Needed: the lid over a quadcopter's electronics, 150 a year. It comes off for every repair inside. Datum amid the rotors, on the frame's underside; y to the tail, z up, in mm.

- It stands on the frame at z 18, between side flanks whose inner faces are at x ±22.2.
- Near both its ends, at y 92 to 105 and -105 to -92, the arms' roots with their threaded inserts lie level with the frame's top. The cover keeps off them.
- Sockets in the frame, 8.2 across and 1 deep, at (±14.5, -72) and (±17.8, 54); M3 screws come through them from below.
- At the nose it closes the gap between two cheeks 24 apart, over frame horns that reach z 28.2.
- At the tail an antenna holder 27.6 wide enters from y 102.
- A video transmitter at y 56 to 86, its top at z 23, gives off 8 W and needs air.
- Dry weather, in the wind of flight.

Nothing heavy rests on this lid, so it can be thin: a 2.2 mm roof and 1.4 mm skirts, in powder-printed PA12. Printed roof down, the flat of its visible face comes out even, with the powder's fine grain. The slopes toward nose and tail lie at only 6 and 7° to the layers, and at 0.1 mm a layer show steps about 1 mm apart. No mould has to be paid for at 150 a year.

The skirts' foot is 42.4 mm wide at most, and the rear posts stand out through it to 43 mm, which leaves 0.7 mm a side between the flanks. Four posts reach down to z 17 and so stand 1 mm deep in the frame's sockets, which place the cover to 0.4 mm; tongue and notch, with 0.2 mm a side, guide it closer. Each post holds a threaded insert for a screw from below, so no screw shows on the roof.

Air enters by two slits in the front half and leaves by a window in each side and by four louvres, each 28 mm wide, between y 44 and 101. That range spans the transmitter with room at both ends. The roof is flat for 60 mm at z 40 and falls toward nose and tail. In front, a 23.6 mm tongue lies between the cheeks with 0.2 mm a side. Behind, a 28 mm notch receives the antenna holder.

The model, in build123d:

```python
"""Top cover."""

import math
from build123d import *

DEPTH = 18  # height of the frame's top, on which the cover stands
GAP = 0.2  # between prints that go into each other
LEAD_IN = 0.5
M3_CLEAR = 3.4
INSERT_D = 4
INSERT_L = 4
ROOT_Y = (92, 105)
HALF_W = 22
HALF_L = 114
POSTS = [(14.5, -72), (17.8, 54)]  # the cover's posts
BOSS_D = 7.4
BOSS_SINK = 1
HORN_Y = (-116, -107)
HORN_TOP = 28.2
COVER = [(-101, 33, 15, 19.5), (-30, 40, 20.5, 21.2), (30, 40, 20.5, 21.2), (HALF_L - GAP, 30, 18, 20.5)]
ROOF, SKIRT, BEVEL = 2.2, 1.4, 1.6
LOUVRES, LOUVRE_W, LOUVRE_L = (44.5, 59.5, 74.5, 88.5), 28, 12
ROOF_END = 102
SLIT = [(12, -36), (6.5, -41), (4, -68)]
SIDE_WINDOW = [(33, 33), (42, 26), (66, 25), (60, 30.5)]
CHEEK_X = 12
UP = (Align.CENTER, Align.CENTER, Align.MIN)
CUT = Mode.SUBTRACT
SIDES = (1, -1)


def both_sides(points):
    return [(s * x, y) for s in SIDES for x, y in points]


def outline(points, radius=0, grow=0):
    """A polygon, grown or shrunk, with round corners."""
    with BuildSketch() as sketch:
        Polygon(*points, align=None)
        if grow:
            offset(amount=grow, kind=Kind.INTERSECTION)
        if radius:
            fillet(sketch.vertices(), radius)
    return sketch.sketch


def prism(sketch, start, end, plane=Plane.XY, mode=Mode.ADD):
    """Extrudes a sketch between two heights over a plane."""
    return extrude(plane.offset(start) * sketch, amount=end - start, dir=plane.z_dir, mode=mode)


def block(xs, ys, zs, mode=Mode.ADD):
    with Locations((sum(xs) / 2, sum(ys) / 2, sum(zs) / 2)):
        Box(*(abs(b - a) for a, b in (xs, ys, zs)), mode=mode)


def rounds(places, d, start, end, plane=Plane.XY, mode=Mode.ADD):
    """Round bosses, or holes, between two heights over a plane."""
    with Locations(plane.offset(min(start, end))), Locations(*places):
        Cylinder(d / 2, abs(end - start), align=UP, mode=mode)


def spigot(sketch, start, end, plane=Plane.XY, lead=LEAD_IN):
    """A prism to be added to a piece, with a chamfer at its end."""
    with BuildPart() as part:
        prism(sketch, *sorted((start, end)), plane)
        chamfer(part.faces().sort_by(Axis(plane.origin, plane.z_dir))[-1 if end > start else 0].edges(), lead)
    return part.part


def bores(places, d, mouth, end, plane=Plane.XY, lead=LEAD_IN):
    """Holes with a lead-in at their mouth."""
    rounds(places, d, mouth, end, plane, CUT)
    radii = (d / 2 + lead, d / 2) if end > mouth else (d / 2, d / 2 + lead)
    with Locations(plane.offset(mouth if end > mouth else mouth - lead)), Locations(*places):
        Cone(*radii, lead, align=UP, mode=CUT)


def insert_holes(places, mouth, end, plane=Plane.XY, length=INSERT_L):
    """The insert stops on a step, and the screw's tip and the melt go on past it."""
    bores(places, INSERT_D, mouth, mouth + math.copysign(length, end - mouth), plane, 0.3)
    rounds(places, M3_CLEAR, mouth, end, plane, CUT)


def circles(places, d):
    with BuildSketch() as sketch:
        with Locations(*places):
            Circle(d / 2)
    return sketch.sketch


ACROSS, ALONG = Plane.YZ, Plane.XZ  # heights over ALONG run toward the nose


def roof_height(y):
    """Of the cover's top; the end facets run on."""
    k = sum(y > row[0] for row in COVER[1:-1])
    (y0, z0, *_), (y1, z1, *_) = COVER[k:k + 2]
    return z0 + (z1 - z0) * (y - y0) / (y1 - y0)


def cover_section(y, top, half, foot):
    eave = top - BEVEL - 1.2
    side = [(foot - SKIRT, DEPTH), (foot, DEPTH), (half - 1.4, eave), (half, eave), (half, top - BEVEL), (half - BEVEL, top)]
    under = [(half - 1.4 - SKIRT, top - ROOF)]
    return ALONG.offset(-y) * outline(under + side + [(-x, z) for x, z in reversed(under + side)])


front, rear = COVER[0][0], COVER[-1][0]
with BuildPart() as cover:
    loft([cover_section(*row) for row in COVER], ruled=True)
    # The tongue between the cheeks, with its lip, lies over the frame's horns
    under = HORN_TOP + GAP
    tongue = [(front + 1, roof_height(front + 1)), (-121, roof_height(-121)), (-121.5, 29.8), (-126, 29.4), (-126, under),
              (HORN_Y[1], under), (HORN_Y[1] + 2, roof_height(HORN_Y[1] + 2) - ROOF), (front + 1, roof_height(front + 1) - ROOF)]
    prism(outline(tongue), -CHEEK_X + GAP, CHEEK_X - GAP, ACROSS)
    for s in SIDES:
        prism(outline([(s * x, y) for x, y in SLIT], 0.5), 30, 41, mode=CUT)
    for y in LOUVRES:
        z, end = roof_height(y), y + LOUVRE_L
        ramp = [(y, z + 1), (y, z - ROOF - 1), (y + 3.5, z - ROOF - 1), (y + 3.5, roof_height(y + 3.5) - 1.3), (end, roof_height(end) + 0.1)]
        prism(outline(ramp), -LOUVRE_W / 2, LOUVRE_W / 2, ACROSS, CUT)
    block((-LOUVRE_W / 2, LOUVRE_W / 2), (ROOF_END, rear), (DEPTH, 40), CUT)
    prism(outline(SIDE_WINDOW, 1), -HALF_W, HALF_W, ACROSS, CUT)
    for e in SIDES:
        block((-HALF_W, HALF_W), (e * ROOT_Y[0], e * ROOT_Y[1]), (DEPTH, DEPTH + 0.5), CUT)  # keeps the skirts off the arms' roots and their inserts
    for x, y in both_sides(POSTS):
        add(spigot(circles([(x, y)], BOSS_D), 25.2, DEPTH - BOSS_SINK))
        rounds([(x - math.copysign(1, x), y)], 4.4, 25.2, roof_height(y) - 1.6)
    insert_holes(both_sides(POSTS), DEPTH - BOSS_SINK, DEPTH + 5.6)

result = cover.part
```
